This part is the cylinder and the jaw mount of a two-jaw air gripper. Datum: centre of the base; z up, x the way the jaws open.

- Below: a 35 × 25 mm flange with an 8.9 mm spigot, 1.5 mm high; a 9 mm O-ring above it needs 1.15 mm. M3 screws on 28 × 18 mm centres reach in 7 mm.
- Two 20 mm pistons back to back on an x axis at z = 20, travelling 6.6 mm outwards. Air enters between them; seal lips start 1.85 mm from the middle.
- Two jaws, 12 mm thick, on 4 m6 × 22 dowels at x = ±5, z = 37. They stop on a face at z = 31.8; their tails pass down beyond x = 11.5.
- Covers front and back, 27.6 mm wide, z = 26.2 to 41.1, sunk 1 mm, with 4.08 mm pegs at x = ±10.6, z = 35.

Loads: 8 bar; 690 N outwards per dowel. Depth limit 30 mm. Yearly need: 1,000.

Bore, slot and dowel holes must agree closely, and a casting would still need all of them cut. At 1,000 a year I mill the body from 7075 flat bar and anodise it.

One 20 mm bore runs right through, so both pistons share an axis. In a 25 mm deep body its side walls are 2.5 mm, thinning to 1.5 mm at the rear notch, where 8 bar gives only about 0.8 × 10 / 1.5 = 5.3 MPa. A 12.2 mm slot takes the jaws. It stops at z = 31.8 over the middle, leaving a roof that closes the cylinder and stops the jaws, then drops into both bore ends for the tails. Cones under the roof's ends lead the seals in.

Each dowel slips through 4.02 mm in front and is pressed into 3.98 mm behind. It bears on 4.9 mm of each cheek, so 690 N gives about 18 MPa. A notch under the rear cover lets a blade lift it.

CAD program (CadQuery, mm):

```python
"""Body."""

from math import radians, tan
import cadquery as cq

spigot_d = 9
spigot_h = 1.5
oring_gap = 1.15
screw_d = 3
screw_drill = 2.5
screw_dx = 28
screw_dy = 18
flange_tap = 8.5
flange_drill = 10.5
lead_in = 0.3  # on the mouths of the spigot's recess and of the dowel and peg holes
overcut = 0.01  # a blend runs out this far past its face
body_w, body_t, body_h, corner_r = 35, 25, 52, 1.5
taper_z, taper, taper_r, crown_r = 35.5, 17, 5, 10
step_heights, step_in, step_r = (42.5, 47.5), 2.1, 1
bore_d, bore_z, bore_chamfer = 20, 20, 0.5  # 20 H8 cylinder
slot_w = 12.2
pivot_x, pivot_rise = 5, 17  # each jaw has a pin of its own, beside the middle and above the cylinder's axis
roof_drop, roof_half = 5.2, 11.4  # the cylinder's roof lies this far under the pins
funnel_d, funnel_rise, funnel_angle = 18, 1.6, 30  # blunts the slot's edges, and leads the seal's lip under the roof
pin_guide, pin_seat = 4.02, 3.98  # it slips through the front cheek and is pressed into the rear one
inlet_d = 1.5  # stays between the seals' lips when one piston comes home past the middle
pivot_z = bore_z + pivot_rise
cap_w, cap_from, cap_knee, cap_to, cap_r = 27.6, 26.2, 34.8, 41.1, 2
cap_sunk = 1
cap_play = 0.15
peg_dx = 21.2
peg_z = 35
pry_d, pry_depth = 5, 1.6  # a blade lifts the rear cap here; a punch then drives out the pins, and they the front cap
ON_BASE = (True, True, False)
pivots = [(side * pivot_x, pivot_z) for side in (-1, 1)]
pegs = [(side * peg_dx / 2, peg_z) for side in (-1, 1)]


def mirrored(side):
    """The closed outline's corners, from those of its right side."""
    return [*side, *[(-x, z) for x, z in side[::-1]]]


def body_outline():
    crown_x = body_w / 2 - (body_h - taper_z) * tan(radians(taper))
    return mirrored([(body_w / 2, 0), (body_w / 2, taper_z), (crown_x, body_h)])


def cap_outline():
    top_x = cap_w / 2 - (cap_to - cap_knee) * tan(radians(taper))
    return mirrored([(cap_w / 2, cap_from), (cap_w / 2, cap_knee), (top_x, cap_to)])


def tapped(depth, drill_depth, angle=140):
    """The room of a blind M3 hole above z = 0, with the drill's point."""
    tip = drill_depth + screw_drill / 2 / tan(radians(angle / 2))
    return (
        cq.Workplane("XZ")
        .polyline(
            [
                (0, 0),
                (screw_d / 2, 0),
                (screw_d / 2, depth),
                (screw_drill / 2, depth),
                (screw_drill / 2, drill_depth),
                (0, tip),
            ]
        )
        .close()
        .revolve(360, (0, 0, 0), (0, 1, 0))
    )


body = (
    cq.Workplane("XZ", origin=(0, body_t / 2, 0))
    .polyline(body_outline())
    .close()
    .extrude(body_t)
    .edges("|Y and (not (<Z or >Z))")
    .fillet(taper_r)
    .edges("|Y and >Z")
    .fillet(crown_r)
    .faces("<Y or >Y")
    .edges("not <Z")
    .fillet(corner_r)
)

# Two blended steps on each cheek
low, high = step_heights
face, mid, top = body_t / 2 + overcut, body_t / 2 - step_in, body_t / 2 - 2 * step_in
section = (
    cq.Workplane("YZ", origin=(-body_w, 0, 0))
    .polyline(mirrored([(face, 0), (face, low), (mid, low), (mid, high), (top, high), (top, body_h)]))
    .close()
    .extrude(2 * body_w)
    .edges("|X and (not (<Z or >Z))")
    .fillet(step_r)
)
body = body.intersect(section)

# Cylinder
body = body.cut(
    cq.Workplane("YZ", origin=(-body_w / 2, 0, bore_z)).circle(bore_d / 2).extrude(body_w)
)
body = body.faces("<X or >X").edges("%CIRCLE").chamfer(bore_chamfer)

# Jaw slot: over the roof, and down into both ends of the bore
body = body.cut(
    cq.Workplane(origin=(0, 0, pivot_z - roof_drop)).box(body_w, slot_w, body_h, centered=ON_BASE)
)
body = body.cut(
    cq.Workplane(origin=(0, 0, bore_z))
    .pushPoints([(side * (roof_half + body_w / 2), 0) for side in (1, -1)])
    .box(body_w, slot_w, body_h, centered=ON_BASE)
)

# A shallow relief along the slot's edges ends in a cone under each end of the roof
cone_len = funnel_d / 2 / tan(radians(funnel_angle))
funnel = (
    cq.Workplane("XY", origin=(0, 0, bore_z + funnel_rise))
    .polyline(
        [
            (roof_half - cone_len, 0),
            (roof_half + body_w / 2, 0),
            (roof_half + body_w / 2, funnel_d / 2),
            (roof_half, funnel_d / 2),
        ]
    )
    .close()
    .revolve(360, (0, 0, 0), (1, 0, 0))
)
body = body.cut(funnel).cut(funnel.rotate((0, 0, 0), (0, 0, 1), 180))

# Cap pockets with the holes for pins and pegs in their floors
for side, pin_hole in ((-1, pin_guide), (1, pin_seat)):
    floor = cq.Plane(
        origin=(0, side * (body_t / 2 - cap_sunk), 0), xDir=(-side, 0, 0), normal=(0, side, 0)
    )
    pocket = (
        cq.Workplane(floor)
        .polyline(cap_outline())
        .close()
        .offset2D(cap_play, "intersection")
        .extrude(cap_sunk)
        .edges("|Y")
        .fillet(cap_r + cap_play)
    )
    body = (
        body.cut(pocket)
        .copyWorkplane(cq.Workplane(floor))
        .pushPoints(pivots)
        .cskHole(pin_hole, pin_hole + 2 * lead_in, 90, body_t / 2)
        .pushPoints(pegs)
        .cskHole(pin_seat, pin_seat + 2 * lead_in, 90, body_t / 2)
    )
body = body.cut(
    cq.Workplane("XZ", origin=(0, body_t / 2, cap_from)).circle(pry_d / 2).extrude(pry_depth)
)

# Base: spigot and O-ring recess, air inlet, flange screws
body = body.cut(cq.Workplane("XY").circle(spigot_d / 2).extrude(spigot_h + oring_gap))
body = body.faces("<Z").edges(cq.selectors.RadiusNthSelector(-1)).chamfer(lead_in)
body = body.cut(cq.Workplane("XY").circle(inlet_d / 2).extrude(bore_z))
screw_hole = tapped(flange_tap, flange_drill).val()
body = body.cut(
    cq.Workplane("XY")
    .rarray(screw_dx, screw_dy, 2, 2)
    .eachpoint(lambda loc: screw_hole.moved(loc))
)

result = body
```
